Brake-type pipe joints need a nut that forces the pipe's flare onto its seat. The pipe is 4.76 mm outside and its bubble flare 7.1 mm.

Measure from the port's face inward. The thread is M10 x 1, cut 12.5 mm deep, and the hole narrows to 9 mm below that. The back of the flare lies 13 mm deep, and your nut must bear there before anything else touches. Fluid at 80 bar, the proof pressure, pushes back on the flare with about 320 N, on top of the tightening load. Mechanics use an 11 mm flare spanner. The joint sits in a damp, salty bell housing up to 120 °C. Each cylinder has two joints, so that makes 200,000 a year.

200,000 identical small steel parts call for cold forming: C10C wire, headed and pierced, with a rolled thread and zinc plating.

The nut has to press on the flare 13 mm down, so the shank is 15.7 mm long. The head then stays 2.7 mm off the port's face and all the tightening goes into the flare. The first 3 mm is a plain tip of 8.4 mm, which passes the 9 mm hole below the thread. Full thread starts 3.5 mm from the tip, so 9.5 mm of it engages.

The 5 mm bore gives the pipe 0.12 mm a side: it slides on freely, yet the end face still covers the flare's back. The hexagon is 11 mm across flats and 4.8 mm high. The thread stops 1.5 mm short of the head, so the rolling dies run clear.

The model, in FreeCAD:

```python
"""Tube nut. z = 0 is the tip's end face, 13 mm inside the port; z runs outward to the head."""

from math import cos, pi, sin

import FreeCAD as App
import Part
from FreeCAD import Vector

THREAD_D = 10
PITCH = 1
NUT_AF, NUT_L, NUT_HEAD, NUT_BORE, NUT_TIP_D, NUT_TIP = 11, 20.5, 4.8, 5, 8.4, 3
NUT_THREAD = (NUT_TIP + 0.5, NUT_L - NUT_HEAD - 1.5 * PITCH)

neck, corner, shank = NUT_L - NUT_HEAD, NUT_AF / 2 / cos(pi / 6), (THREAD_D - 0.65 * PITCH) / 2

points = [Vector(corner * cos(i * pi / 3), corner * sin(i * pi / 3), 0) for i in range(6)]
hexagon = Part.Face(Part.makePolygon(points + points[:1])).extrude(Vector(0, 0, NUT_L))

profile = [
    Vector(r, 0, z)
    for r, z in [
        (NUT_BORE / 2, 0),
        (NUT_TIP_D / 2, 0),
        (NUT_TIP_D / 2, NUT_TIP),
        (shank, NUT_THREAD[0]),
        (THREAD_D / 2, NUT_THREAD[0]),
        (THREAD_D / 2, NUT_THREAD[1]),
        (shank, NUT_THREAD[1]),
        (shank, neck),
        (NUT_AF / 2, neck),
        (corner + 0.05, neck + 0.42),
        (corner + 0.05, NUT_L - 0.42),
        (NUT_AF / 2, NUT_L),
        (NUT_BORE / 2, NUT_L),
    ]
]
nut = Part.Face(Part.makePolygon(profile + profile[:1])).revolve(Vector(0, 0, 0), Vector(0, 0, 1), 360)
# the seam goes to the middle of a flat, so that it splits no corner's chamfer
nut.rotate(Vector(0, 0, 0), Vector(0, 0, 1), 30)
nut = nut.common(hexagon)

result = nut
Part.show(result)
```
